A dust strip, 18 x 1 mm, turns round a 9 mm roller at each end of a linear axis, and this holder carries the roller and is drawn back to tension the strip. It slides 6.3 mm in a pocket 23 wide and 12 high with 2.5 mm corners, pulled by an M3 screw on the pocket's centreline, behind which a 7 mm bore, 6 deep, is free; the roller is 18.4 mm long on a 3 x 22 mm pin. In overtravel a 48 mm round flange, centred 32 mm to the side and 15.8 mm below the roller's axis, may pass beside the holder's front. The place is dusty and hard to lubricate, and 2,400 are wanted a year.

It slides dry and 2,400 a year are needed, so it is moulded in acetal, with 0.5° of draft, and tapped afterwards.

- **Web:** 22.8 x 11.8 x 2 mm, 0.1 mm clear in the pocket on every side, so it centres the holder and keeps it from turning with the screw. Only 2 mm thick, it could still tip: sideways the cheeks' outer faces prevent that, and up and down the strip's pull, which is in line with the screw.
- **Cheeks:** about 2 mm thick and 18.8 mm apart at the root, which with the draft gives the roller about 0.5 mm of end play. They are only 5.6 mm high, so the flange passes beneath them. Rounded roots of 0.8 mm spread the bending.
- **Pin:** 8.5 mm from the web's back. That leaves 2 mm between roller and web, room for the 1 mm strip. The pocket's walls keep the loose pin in its 3.1 mm holes.
- **Boss:** 6.2 mm across and 6 long, it enters the free bore and lengthens the M3 thread to 8 mm, since a 2 mm web alone would hold only four turns.

The part in CadQuery (millimetres):

```python
"""Roller holder. The origin is on the screw's line at the web's back, not on the roller's axis; X runs along the pin, Z towards the roller."""

import cadquery as cq

GAP = 0.5  # room on each side of the strip
THREAD_SINK = 0.2
RAIL_Y = 32
STRIP_W = 18
LANE_IN, LANE_OUT = RAIL_Y - STRIP_W / 2 - GAP, RAIL_Y + STRIP_W / 2 + GAP
POCKET_W = 23
POCKET_T = 12
POCKET_R = 2.5
HOLDER_PLAY, HOLDER_WALL, HOLDER_R, HOLDER_DRAFT, HOLDER_HOLE = 0.1, 2, 0.8, 0.5, 3.1
HOLDER_REACH, CHEEK_W, CHEEK_NOSE = 8.5, 5.6, 3  # from the web's back to the pin; cheeks narrow enough to pass the flange
BOSS_D = 6.2
BOSS_L = 6
EDGE_R = 0.5
SIDES = (-1, 1)


wide, high, lane = POCKET_W - 2 * HOLDER_PLAY, POCKET_T - 2 * HOLDER_PLAY, LANE_OUT - LANE_IN - 2 * HOLDER_PLAY

web = (
    cq.Workplane("XY")
    .placeSketch(cq.Sketch().rect(wide, high).vertices().fillet(POCKET_R))
    .extrude(HOLDER_WALL, taper=HOLDER_DRAFT)
)
cheeks = (
    cq.Workplane("XY")
    .pushPoints([(s * (wide + lane) / 4, 0) for s in SIDES])
    .rect((wide - lane) / 2, CHEEK_W)
    .extrude(HOLDER_REACH + CHEEK_NOSE, taper=HOLDER_DRAFT)
)
boss = cq.Workplane("XY").circle(BOSS_D / 2).extrude(-BOSS_L, taper=HOLDER_DRAFT)
pin_hole = (
    cq.Workplane("YZ", origin=(0, 0, HOLDER_REACH))
    .circle(HOLDER_HOLE / 2)
    .extrude(POCKET_W / 2, both=True)
)

roots = cq.selectors.BoxSelector(
    (-wide, -CHEEK_W / 2, HOLDER_WALL - 0.01), (wide, CHEEK_W / 2, HOLDER_WALL + 0.01)
)
holder = (
    web.union(cheeks)
    .edges(roots)
    .fillet(HOLDER_R)
    .union(boss)
    .edges(cq.selectors.NearestToPointSelector((0, 0, 0)))
    .fillet(EDGE_R)
    .cut(pin_hole)
    .faces("<Z")
    .workplane(origin=(0, 0, 0))
    .hole(3)
    .faces("<Z")
    .edges(cq.selectors.RadiusNthSelector(0))
    .chamfer(THREAD_SINK)
)

result = holder
```
